- Front end of a 90 mm servo motor: it bolts the motor to the machine and holds the bearing that locates the shaft. Distances run back from the mounting face.
- Machine: pilot 80 h7, 3 high; four M6 screws on the diagonals of a 100 mm circle, put in from behind, with 11 mm washers.
- Bearing 20 x 47 x 14, from 0 to 14 mm. It takes 898 N radially and 196 N pushed rearward, at up to 95 °C.
- The shaft's 20 mm circlip, 27 mm over its lugs, is fitted from the front after the bearing.
- Frame: joint at 14 mm, bore 81 H7, M5 threads on a 94 mm circle at 60° and every 90°. Nothing may stand out of the mounting face there.
- Potted coils begin at 19.2 mm, or at 20.2 mm inside a diameter of 56.6.
- Joint to be IP67; 10,000 a year.

At 10,000 a year this is a die casting in A380, turned on both sides so that pilot, bearing seat and spigot share one axis.

The seat is 47 H7 with a shoulder in front and a groove for a 47 mm bore circlip behind, which takes the 196 N. Hot aluminium opens about 0.04 mm over the steel ring, so the ring is bonded too. The boss ends at 19.7 mm, which leaves 3.85 mm behind the groove and 0.5 mm to the resin. A 30 mm hole lets the shaft's circlip through.

The M5 cap screws sit in pockets 5.8 deep, so their 5 mm heads stay 0.8 under the mounting face. The pockets open to the side. Behind each 10 mm ear is a flat seat of 11.2 for the M6 washer. Between boss and spigot the casting is hollow, with a 4 mm web and eight ribs. The spigot carries an O-ring groove, 1.2 deep for 1.5 cord.

The part in CadQuery (millimetres):

```python
"""Front bracket. z = 0 is the mounting face and z points to the shaft's tip, so distances back from the face are negative."""

import math
import cadquery as cq

FLANGE = 90
FLANGE_R = 10
ARM_W = 56.5  # the four flat sides
WAIST_D = 89  # the tube between them, which the heads of the mounting screws pass
WAIST_R = 4
FRONT_L = 14
SCREW_CIRCLE = 94
FRONT_SCREW_A = 60  # the M5 screws stand to one side of each flat's middle
CLEAR = {2: 2.4, 3: 3.4, 4: 4.5, 5: 5.5, 6: 6.6}  # clearance holes, ISO 273
STOCK = 0.5  # on machined faces
DRAFT = 1
CORE_DRAFT = 2
STEEP_DRAFT = 4  # on short cores, and where steel shuts on steel
CORE_PIN_UNDER = 1  # a cored hole's narrow end, under the drill
CAST_R = 1
SPIGOT_L = 4.5
FRONT_SPIGOT_D = 81  # sits in the frame with H7/js7, which helps to centre the rotor in the stator
CORD = 1.5
GROOVE_W = 2
GROOVE_DEPTH = 1.2
GROOVE_AT = 1.3  # from the spigot's root
LEAD_IN = 0.5
EDGE = 0.3
FRONT_BEARING = (20, 47, 14)  # 6204: bore, outside, width
FRONT_BEARING_Z = -14  # rear face
SEAT_PLAY = 0.02  # H7: the outer ring is bonded in it
BORE_CLIP_GROOVE = 49.5
BORE_CLIP_SLOT = 1.85
PILOT_D = 80  # h7
PILOT_H = 3
MOUNT_CIRCLE = 100  # four M6 on the diagonals
EAR_T = 10
EAR_ROOT_R = 3
RECESS_DRAFT = 10
HEAD_SEAT_D = 11.2  # flat seat behind each ear, for an M6 cap screw (DIN 974-1) and its ISO 7092 washer
WINDOW_W = 10.5  # the pocket of each cap screw opens to the side
WINDOW_DEPTH = 5.8
WINDOW_R = 3
CAP_SEAT_D = 9
SHAFT_HOLE_D = 30  # passes the shaft's circlip, and the sleeve that backs the inner ring while the rotor is pressed in
CLIP_ROOM_D = 40  # round the inner ring and its circlip
CLIP_ROOM_AT = 1.2
FRONT_BOSS_D = 55
FRONT_BOSS_AT = -19.7  # leaves the 3.8 beyond the groove that DIN 472 asks
FRONT_HOLLOW_D = 76
FRONT_WEB_AT = -1
CORE_OUT, CORE_OUT_W, CORE_OUT_AT = [(40.8, 18), (39.5, 24)], 4.6, -3  # lightens each solid arm from the joint face
FACE_POCKET_R, FACE_POCKET_A, FACE_POCKET_W, FACE_POCKET_AT = 43.3, 10, 3.6, -6  # and each corner from the mounting face
CORE_HOLE_D, CORE_HOLE_AT, CORE_HOLE_DEPTH = 3, (16.5, 42), 7  # and the metal beside each M5 screw, from the joint face
FRONT_RIBS, RIB_T, FRONT_RIB_AT = 8, 2.5, -13


def tan(degrees):
    return math.tan(math.radians(degrees))


def polar(radius, angle):
    return radius * math.cos(math.radians(angle)), radius * math.sin(math.radians(angle))


def circle_of(radius, count, start):
    return [polar(radius, start + 360 * k / count) for k in range(count)]


FRONT_SCREWS = circle_of(SCREW_CIRCLE / 2, 4, FRONT_SCREW_A)
MOUNT_HOLES = circle_of(MOUNT_CIRCLE / 2, 4, 45)


def level(z):
    return cq.Workplane("XY", origin=(0, 0, z))


def cut_around(body, tool, count):
    """Cuts the tool from the body at even turns about z."""
    for k in range(count):
        body = body.cut(tool.rotate((0, 0, 0), (0, 0, 1), 360 * k / count))
    return body


def half_section(*points):
    """A section to revolve about z, through (radius, z) points."""
    return cq.Workplane("XZ").polyline(points).close()


def band(inner_d, outer_d, z0, z1):
    return half_section((inner_d / 2, z0), (outer_d / 2, z0), (outer_d / 2, z1), (inner_d / 2, z1))


def spigot_cut(diameter, root, way):
    """What the lathe takes off round a spigot: the joint face, the O-ring's groove and the lead-in."""
    r, floor = diameter / 2, diameter / 2 - GROOVE_DEPTH
    steps = [(FLANGE, 0), (r, 0), (r, GROOVE_AT), (floor, GROOVE_AT), (floor, GROOVE_AT + GROOVE_W), (r, GROOVE_AT + GROOVE_W),
             (r, SPIGOT_L - LEAD_IN), (r - LEAD_IN, SPIGOT_L), (FRONT_BOSS_D / 2 + CORD, SPIGOT_L), (FRONT_BOSS_D / 2 + CORD, SPIGOT_L + CORD), (FLANGE, SPIGOT_L + CORD)]
    return half_section(*[(radius, root + way * along) for radius, along in steps])


def core_pin(drill, wide_end, narrow_end):
    """The tapered pin that cores a hole for the drill."""
    narrow = (drill - CORE_PIN_UNDER) / 2
    return half_section((0, wide_end), (narrow + abs(wide_end - narrow_end) * tan(1.5 * DRAFT), wide_end), (narrow, narrow_end), (0, narrow_end)).revolve()


def corner_recess():
    """The room behind an ear."""
    middle = ARM_W / 2 - STOCK + FLANGE / 6
    corner = (
        cq.Sketch()
        .push([(middle, middle)])
        .rect(FLANGE / 3, FLANGE / 3)
        .reset()
        .circle(WAIST_D / 2 - STOCK, mode="s")
        .reset()
        .vertices()
        .fillet(WAIST_R + STOCK)
    )
    return (
        level(-FRONT_L - STOCK)
        .placeSketch(corner)
        .extrude(FRONT_L + STOCK - EAR_T, taper=RECESS_DRAFT)
        .edges(">Z")
        .fillet(EAR_ROOT_R)
    )


def screw_pocket():
    """The seat of a cap screw's head, and its window in the flange's side."""
    rise = WINDOW_DEPTH + STOCK
    spread = rise * tan(STEEP_DRAFT)
    window = (
        half_section((-WINDOW_W / 2 - STOCK * tan(STEEP_DRAFT), STOCK), (spread - WINDOW_W / 2, -WINDOW_DEPTH), (WINDOW_W / 2 - spread, -WINDOW_DEPTH),
                     (WINDOW_W / 2 + STOCK * tan(STEEP_DRAFT), STOCK))
        .extrude(-WINDOW_W)
        .edges("|Y")
        .edges("<Z")
        .fillet(WINDOW_R)
    )
    seat = half_section((0, STOCK), (CAP_SEAT_D / 2 + spread + EDGE, STOCK), (CAP_SEAT_D / 2, -WINDOW_DEPTH), (0, -WINDOW_DEPTH)).revolve()
    return window.union(seat).translate(FRONT_SCREWS[0])


def core_out():
    (x0, y0), (x1, y1) = CORE_OUT
    return (
        cq.Workplane("XY", origin=((x0 + x1) / 2, (y0 + y1) / 2, -FRONT_L - STOCK))
        .slot2D(math.dist(*CORE_OUT) + CORE_OUT_W, CORE_OUT_W, math.degrees(math.atan2(y1 - y0, x1 - x0)))
        .extrude(CORE_OUT_AT + FRONT_L + STOCK, taper=1.5 * CORE_DRAFT)
        .edges(">Z")
        .fillet(CAST_R)
    )


def face_pocket_outline(width, z):
    """A slot along an arc about z, in the corner."""
    inner, outer = FACE_POCKET_R - width / 2, FACE_POCKET_R + width / 2
    start, end = 45 - FACE_POCKET_A / 2, 45 + FACE_POCKET_A / 2
    return (
        level(z)
        .moveTo(*polar(outer, start))
        .threePointArc(polar(outer, 45), polar(outer, end))
        .tangentArcPoint(polar(inner, end), relative=False)
        .threePointArc(polar(inner, 45), polar(inner, start))
        .tangentArcPoint(polar(outer, start), relative=False)
        .close()
        .val()
    )


def face_pocket():
    spread = (STOCK - FACE_POCKET_AT) * tan(STEEP_DRAFT)
    mouth = face_pocket_outline(FACE_POCKET_W, STOCK)
    floor = face_pocket_outline(FACE_POCKET_W - 2 * spread, FACE_POCKET_AT)
    return cq.Workplane(obj=cq.Solid.makeLoft([mouth, floor], True)).edges("<Z").fillet(CAST_R)


def core_hole():
    """A blind cored hole going down from z = 0."""
    return (
        cq.Workplane("XY")
        .circle(CORE_HOLE_D / 2)
        .extrude(-CORE_HOLE_DEPTH, taper=STEEP_DRAFT)
        .edges("<Z")
        .fillet(CAST_R - EDGE)
    )


def front_hollow():
    """The ribbed hollow between the bearing's boss and the spigot."""
    mouth = FRONT_BOSS_AT - STOCK
    lean = (FRONT_WEB_AT - mouth) * tan(CORE_DRAFT)
    hollow = (
        half_section((FRONT_BOSS_D / 2, mouth), (FRONT_HOLLOW_D / 2, mouth), (FRONT_HOLLOW_D / 2 - lean, FRONT_WEB_AT), (FRONT_BOSS_D / 2 + lean, FRONT_WEB_AT))
        .revolve()
        .edges(">Z")
        .fillet(1.5 * CAST_R)
    )
    hollow = cut_around(hollow, rib(FRONT_RIB_AT, 0, FLANGE / 2), FRONT_RIBS)
    return hollow.edges().filter(is_rib_outline).fillet(CAST_R - EDGE)


def is_rib_outline(edge):
    """An edge where a rib meets the hollow's walls or floor, not one along the rib or between two ribs."""
    z = edge.Center().z
    along_rib = edge.geomType() == "LINE" and z < FRONT_WEB_AT - EDGE
    return z > FRONT_RIB_AT - EDGE and edge.Length() < FLANGE / 6 and not along_rib


def rib(top, root, length):
    """A drafted rib along x with a round top."""
    spread = abs(top - root) * tan(CORE_DRAFT)
    return (
        cq.Workplane("YZ")
        .polyline([(-RIB_T / 2, top), (RIB_T / 2, top), (RIB_T / 2 + spread, root), (-RIB_T / 2 - spread, root)])
        .close()
        .extrude(length)
        .edges("|X")
        .edges("<Z")
        .fillet(CAST_R)
    )


def front_casting():
    rear, tip, boss = -FRONT_L - STOCK, -FRONT_L - SPIGOT_L - STOCK, FRONT_BOSS_AT - STOCK
    seat_r, seat = FRONT_BEARING[1] / 2 - STOCK, FRONT_BEARING_Z + FRONT_BEARING[2] - STOCK
    flange = cq.Sketch().rect(FLANGE, FLANGE).vertices().fillet(FLANGE_R)
    casting = level(STOCK).placeSketch(flange).extrude(rear - STOCK, taper=DRAFT)
    casting = cut_around(casting, corner_recess(), 4)
    casting = casting.edges().filter(is_recess_rim).fillet(CAST_R)
    for at in MOUNT_HOLES:
        casting = casting.cut(level(-EAR_T).circle(HEAD_SEAT_D / 2).extrude(rear + EAR_T - STOCK, taper=-STEEP_DRAFT).translate(at))
    casting = (
        casting
        .union(level(STOCK).circle(PILOT_D / 2 + STOCK).extrude(PILOT_H, taper=STEEP_DRAFT))  # pilot
        .union(level(rear).circle(FRONT_SPIGOT_D / 2 + STOCK + EDGE).extrude(tip - rear, taper=STEEP_DRAFT))  # spigot
        .union(level(boss).circle(FRONT_BOSS_D / 2 + RIB_T).extrude(tip - boss))  # bearing boss
        .cut(front_hollow())
        .cut(half_section((0, boss), (seat_r + EDGE, boss), (seat_r - EDGE, seat), (CLIP_ROOM_D / 2, seat), (CLIP_ROOM_D / 2 - STOCK, CLIP_ROOM_AT), (0, CLIP_ROOM_AT)).revolve())
    )
    casting = cut_around(casting, screw_pocket(), 4)
    casting = cut_around(casting, core_out(), 4)
    casting = cut_around(casting, face_pocket(), 4)
    casting = cut_around(casting, core_hole().rotate((0, 0, 0), (1, 0, 0), 180).translate((*CORE_HOLE_AT, rear)), 4)
    for at in MOUNT_HOLES:
        casting = casting.cut(core_pin(CLEAR[6], STOCK, -EAR_T).translate(at))
    for at in FRONT_SCREWS:
        casting = casting.cut(core_pin(CLEAR[5], -WINDOW_DEPTH, rear).translate(at))
    return casting


def is_recess_rim(edge):
    """An edge where a recess meets the flange's side."""
    middle = edge.positionAt(0.5)
    return -FRONT_L - STOCK + EDGE < middle.z < -EAR_T + EDGE and (max(abs(middle.x), abs(middle.y)) > FLANGE / 2 - STOCK or math.hypot(middle.x, middle.y) > MOUNT_CIRCLE / 2 + FLANGE_R / 2)


pilot, seat_r, seat = PILOT_D / 2, (FRONT_BEARING[1] + SEAT_PLAY) / 2, FRONT_BEARING_Z + FRONT_BEARING[2]
bracket = (
    front_casting()
    .cut(half_section((0, 2 * PILOT_H), (FLANGE, 2 * PILOT_H), (FLANGE, 0), (pilot, 0), (pilot, PILOT_H - EDGE), (pilot - EDGE, PILOT_H), (SHAFT_HOLE_D / 2 + EDGE, PILOT_H),
                      (SHAFT_HOLE_D / 2, PILOT_H - EDGE), (SHAFT_HOLE_D / 2, seat), (0, seat)).revolve())
    .cut(spigot_cut(FRONT_SPIGOT_D, -FRONT_L, -1).revolve())
    .cut(half_section((0, seat), (seat_r, seat), (seat_r, FRONT_BOSS_AT + LEAD_IN), (seat_r + LEAD_IN, FRONT_BOSS_AT), (FRONT_BOSS_D / 2 + 1, FRONT_BOSS_AT),
                      (FRONT_BOSS_D / 2 + 1, FRONT_BOSS_AT - 1), (0, FRONT_BOSS_AT - 1)).revolve())  # seat of the 6204, H7
    .cut(band(0, BORE_CLIP_GROOVE, FRONT_BEARING_Z - BORE_CLIP_SLOT, FRONT_BEARING_Z).revolve())
    .pushPoints(MOUNT_HOLES)
    .hole(CLEAR[6])
    .pushPoints(FRONT_SCREWS)
    .hole(CLEAR[5])
)

result = bracket
```
